The gauntlet of a wrist-driven prosthetic hand sits on a forearm about 40 mm wide, with 2 mm of self-adhesive foam stuck inside it, held by two 25 mm tapes, and carries the hand's hinge; 20 a year, used up to 40 °C. From the wrist axis (x to the fingers, z up), it holds two outward pins, Ø8.6 with a 1.2 mm flat facing rearward and 25° down, whose 10.2 × 7.4 × 1.6 mm heads seat at y ±25.0; the palm's ears begin at y ±28.7 and the palm leaves 9.1 mm round the axis, widening to 16 mm low in front of it, and with the hand raised 45° ledges at z −8.55, x 8 to 13, must stop it. A box 24.8 mm wide and 29.6 long slides on from the rear until its front is at x −32, with its underside at z 22.3 and a dovetail groove 7.7 mm wide at the mouth, 10.3 at the roof and 2.4 deep, and is pulled forward with 125 N; nothing may pass x −95.

The part has to join a soft forearm to a stiff hinge. I print it solid in PLA, in its U shape and lying on its long edges, so that the layers run from the side walls through the necks into the lugs.

The crown is 3 mm thick. The sides flare 12° and thicken to 4.2 mm round the 26 × 3.4 mm strap slots. The shell ends at x −83.5.

The lugs are 5 mm thick and end at y ±28.4, which leaves 0.3 mm beside each ear. Pockets in their inner faces key the pin heads. A toe on each lug reaches x 13 and lands on the ledge.

On the crown stands a dovetail rail, 6.8 mm wide at the root, 9.4 at the top and 2.4 high. A block of 3.5 × 14 mm closes it at the front, so the pull seats the box instead of drawing it off. In shear the block sees 125 / 49 = 2.6 MPa.

The part in build123d (millimetres):

```python
"""Gauntlet."""

import math
from build123d import *

SIDE_PLAY = 0.3                      # beside each lug
PIN_D = 5
BORE_PLAY = 0.4                      # on the diameter, where an ear turns
SEAT_PLAY = 0.3                      # on the diameter and round the head, where the pin stands still
HEAD_SIDE = 0.8
WRIST_PIN_D, WRIST_HEAD_T = 8.6, 1.6   # its two prongs alone bear the lines' pull, with 13 MPa
PIN_FLAT = {PIN_D: 0.5, WRIST_PIN_D: 1.2}   # the flat lies on the bed, and keys the pin in its walls
LATCH_H = 2
PIN_LEAN = 25                        # of the wrist pins, so that the load is square to their flats
LATCH_DOWN = 90
BARB = 0.45
LEAD_IN = 0.4
RIM_R = 1.2                          # on the rims of palm and gauntlet, which close over the back of the wrist
EAR_IN = 28.7
LUG_R, LUG_T, LUG_X = 8.5, 5, -5.5
TOE_X, TOE_H, TOE_R = 13, 3, 1       # the lug's lower front corner is the wrist's back stop
LUG_OUT = EAR_IN - SIDE_PLAY
LUG_IN = LUG_OUT - LUG_T
GAUNTLET_FRONT, GAUNTLET_REAR, GAUNTLET_TOP = -16, -83.5, 22
GAUNTLET_WALL = 3                    # in the crown
FLAT_HALF, SHOULDER_R, FLARE, TAPER = 4.4, 20, 12, 3   # flat top at the front, bend, flare of the sides, widening to the rear
RELIEF = 0.6                         # the side panels stand this proud of the crown, and the strap bars as much again
RIM_SET_BACK = 1.5                   # of the panels and the rail, from the rear rim
CROWN_W, BAR_TOP, BAR_RAMP, CORNER_R = 31, 2.5, 3, 4
NECK_ROWS = [(GAUNTLET_FRONT, 0, 17.5), (-13.5, 0.08, 15), (-11, 0.35, 11.6), (-8.5, 0.75, 9.2), (LUG_X, 1, LUG_R)]   # x, share of the way out to the lug, top
STRAP_SLOT, STRAP_X, STRAP_Z = (26, 3.4), (-34, -65), -2.2
RAIL_TOP_W, RAIL_ROOT_W, RAIL_H = 9.4, 6.8, 2.4
RAIL_STOP = (3.5, 14)                # closes the dovetail toward the wrist
BOX_FRONT = -32


def sin(degrees):
    return math.sin(math.radians(degrees))


def cos(degrees):
    return math.cos(math.radians(degrees))


def tan(degrees):
    return math.tan(math.radians(degrees))


def tangent(radius, point, way):
    """Where a line from the point touches a circle about the origin, counterclockwise (1) or clockwise (-1) from it."""
    point = Vector(point)
    return point.normalized().rotate(Axis.Z, way * math.degrees(math.acos(radius / point.length))) * radius


def across(y):
    """A side-view plane (x, z) at y; it extrudes toward -y."""
    return Plane.XZ.offset(-y)


def pin_at(head_y, latch=LATCH_DOWN):
    """A snap pin across its joint, with its head's seat at head_y and its latch turned away from the load."""
    return Pos(0, head_y, 0) * Rot(0, latch, 0)


WRIST_PINS = [Rot(0, -PIN_LEAN, 0) * Rot(turn, 0, 0) * pin_at(LUG_IN + WRIST_HEAD_T) for turn in (0, 180)]


def pin_section(d, grow=0):
    """Across a pin, or grown for its hole: round, with the flat that it is printed on."""
    with BuildSketch() as section:
        Circle(d / 2 + grow)
        with Locations((0, PIN_FLAT[d] - d / 2 - grow)):
            Rectangle(d, d, align=(Align.CENTER, Align.MAX), mode=Mode.SUBTRACT)
    return section.sketch


def head_section(d, grow=0):
    with BuildSketch() as section:
        with Locations((0, PIN_FLAT[d] / 2)):
            Rectangle(d + 2 * (HEAD_SIDE + grow), d - PIN_FLAT[d] + 2 * grow)
    return section.sketch


def lug_outline(grow=0):
    """The gauntlet's lug about the wrist axis, with its toe."""
    r, toe = LUG_R + grow, (TOE_X + grow, TOE_H - LUG_R)
    with BuildSketch() as outline:
        Polygon((0, 0), (0, -r), (toe[0], -r), toe, tangent(r, toe, 1), align=None)
        fillet(outline.vertices().group_by(Axis.X)[-1], TOE_R)
        Circle(r)
    return outline.sketch


def keyway(length):
    """Lets the barb pass through a bore, on the side that the load doesn't press on"""
    with BuildPart() as part:
        Box(PIN_D / 2 + BARB + SEAT_PLAY, length, LATCH_H + BORE_PLAY, align=(Align.MIN, Align.CENTER, Align.CENTER))
    return part.part


def head_seat(d, wall, reach):
    """The head's pocket, and the hole through the first wall."""
    with BuildPart() as part:
        with BuildSketch(Plane.XZ):
            add(head_section(d, SEAT_PLAY / 2))
        extrude(amount=reach)
        with BuildSketch(Plane.XZ):
            add(pin_section(d, SEAT_PLAY / 2))
        extrude(amount=-wall - 0.1)
        if d == PIN_D:   # the wrist pin's prongs close to pass
            with Locations((0, wall / 2, 0)):
                add(keyway(wall + 0.2))
    return part.part


def side_plane(x):
    """Square to the gauntlet's tapering thumb-side wall, with its origin under the start of the bend at x."""
    return Plane((x, FLAT_HALF + (GAUNTLET_FRONT - x) * tan(TAPER), GAUNTLET_TOP - SHOULDER_R), x_dir=(sin(TAPER), cos(TAPER), 0), z_dir=(cos(TAPER), -sin(TAPER), 0))


def half_shell(outer, inner, leg):
    """The thumb-side half of a U between two radii: flat top, round shoulder and a flared leg."""
    slope, down = Vector(cos(FLARE), sin(FLARE)), Vector(sin(FLARE), -cos(FLARE)) * leg
    with BuildPart() as part:
        with BuildSketch(side_plane(0)):
            with BuildLine():
                RadiusArc((0, outer), slope * outer, outer)
                Polyline(slope * outer, slope * outer + down, slope * inner + down, slope * inner)
                RadiusArc(slope * inner, (0, inner), -inner)
                Polyline((0, inner), (-15, inner), (-15, outer), (0, outer))
            make_face()
        extrude(amount=GAUNTLET_REAR - 10)
        split(bisect_by=Plane.XZ, keep=Keep.BOTTOM)
    return part.part


def dovetail(grow=0):
    lean = (RAIL_TOP_W - RAIL_ROOT_W) / 2 / RAIL_H
    root, top = RAIL_ROOT_W / 2 - lean + grow, RAIL_TOP_W / 2 + grow * (1 + lean)
    with BuildSketch() as section:
        Polygon((-root, -1), (root, -1), (top, RAIL_H + grow), (-top, RAIL_H + grow), align=None)
    return section.sketch


def wall_y(radius, z):
    """How far out the shell's face of that radius lies at its front edge, at height z."""
    centre = side_plane(GAUNTLET_FRONT).origin
    rise = z - centre.Z
    return centre.Y + (math.sqrt(radius ** 2 - rise ** 2) if rise > radius * sin(FLARE) else radius / cos(FLARE) - rise * tan(FLARE)) / cos(TAPER)


# printed in its U shape, lying on its long edges so that the layers run through necks and lugs; not flat and then formed hot
inner, panel = SHOULDER_R - GAUNTLET_WALL, SHOULDER_R + RELIEF
with BuildPart() as part:
    # one half of the shell, round at both rims
    add(half_shell(SHOULDER_R, inner, 20))
    split(bisect_by=Plane.YZ.offset(GAUNTLET_REAR))
    split(bisect_by=Plane.YZ.offset(GAUNTLET_FRONT), keep=Keep.BOTTOM)
    fillet([edge for rim in part.faces().filter_by(Plane.YZ) for edge in rim.edges() if edge.length > GAUNTLET_WALL + 0.5], RIM_R)
    # on it a side panel, and on that a strap bar that ramps up from the front edge; they stop short of the rear rim
    with BuildPart():
        add(half_shell(panel + RELIEF, inner, 20))
        with BuildPart(mode=Mode.SUBTRACT):
            add(half_shell(panel + 2, panel, 21))
            split(bisect_by=Plane.XY.offset(BAR_TOP))
        ramp = Plane((GAUNTLET_FRONT, wall_y(panel, BAR_TOP), BAR_TOP), z_dir=(tan(TAPER) + RELIEF / BAR_RAMP, 1, tan(FLARE)))
        with BuildSketch(ramp):
            Rectangle(30, 30)
        extrude(amount=5, mode=Mode.SUBTRACT)
        with BuildSketch(Plane.YZ.offset(GAUNTLET_FRONT)):
            Polygon((CROWN_W / 2, GAUNTLET_TOP), (CROWN_W / 2, NECK_ROWS[0][2]), (0, NECK_ROWS[0][2]), (0, -20), (40, -20), (40, GAUNTLET_TOP), align=None)
        extrude(amount=GAUNTLET_FRONT - GAUNTLET_REAR - RIM_SET_BACK, dir=(-1, 0, 0), mode=Mode.INTERSECT)
    with BuildSketch(across(50)) as side:
        with Locations((GAUNTLET_REAR - 0.1, -LUG_R)):
            Rectangle(-GAUNTLET_REAR, 40, align=Align.MIN)
        fillet(side.vertices().group_by(Axis.X)[0].sort_by(Axis.Y)[0], CORNER_R)
        with Locations(*[(x, STRAP_Z) for x in STRAP_X]):
            SlotOverall(*STRAP_SLOT, mode=Mode.SUBTRACT)
    extrude(amount=60, mode=Mode.INTERSECT)
    # neck, from the flared wall out to the upright lug
    for x, share, top in NECK_ROWS:
        levels = [-LUG_R + (top + LUG_R) * k / 8 for k in range(9)]
        outside = [((1 - share) * (wall_y(panel, z) - 0.03) + share * LUG_OUT, z) for z in levels]
        inside = [((1 - share) * (wall_y(inner, z) + 0.03) + share * LUG_IN, z) for z in levels]
        with BuildSketch(Plane.YZ.offset(x)):
            with BuildLine():
                Spline(*outside)
                Line(outside[-1], inside[-1])
                Spline(*inside[::-1])
                Line(inside[0], outside[0])
            make_face()
    loft()
    # lug
    with BuildSketch(across(LUG_OUT)):
        add(lug_outline())
        Rectangle(-LUG_X, 2 * LUG_R, align=(Align.MAX, Align.CENTER))
    extrude(amount=LUG_T)
    mirror(about=Plane.XZ)
    # each lug holds its wrist pin closely over its whole thickness, by head and shank
    add([place * head_seat(WRIST_PIN_D, LUG_T - WRIST_HEAD_T, WRIST_HEAD_T + 1) for place in WRIST_PINS], mode=Mode.SUBTRACT)
    # dovetail rail, closed toward the wrist so that the lines draw the box against the stop
    for x, grow in ((GAUNTLET_REAR + RIM_SET_BACK, -LEAD_IN), (GAUNTLET_REAR + RIM_SET_BACK + 1, 0), (BOX_FRONT, 0)):
        with BuildSketch(Plane.YZ.offset(x)):
            with Locations((0, GAUNTLET_TOP)):
                add(dovetail(grow))
    loft(ruled=True)
    with Locations((BOX_FRONT, 0, GAUNTLET_TOP + RAIL_H)):
        Box(*RAIL_STOP, RAIL_H + 1, align=(Align.MIN, Align.CENTER, Align.MAX))

result = part.part
```
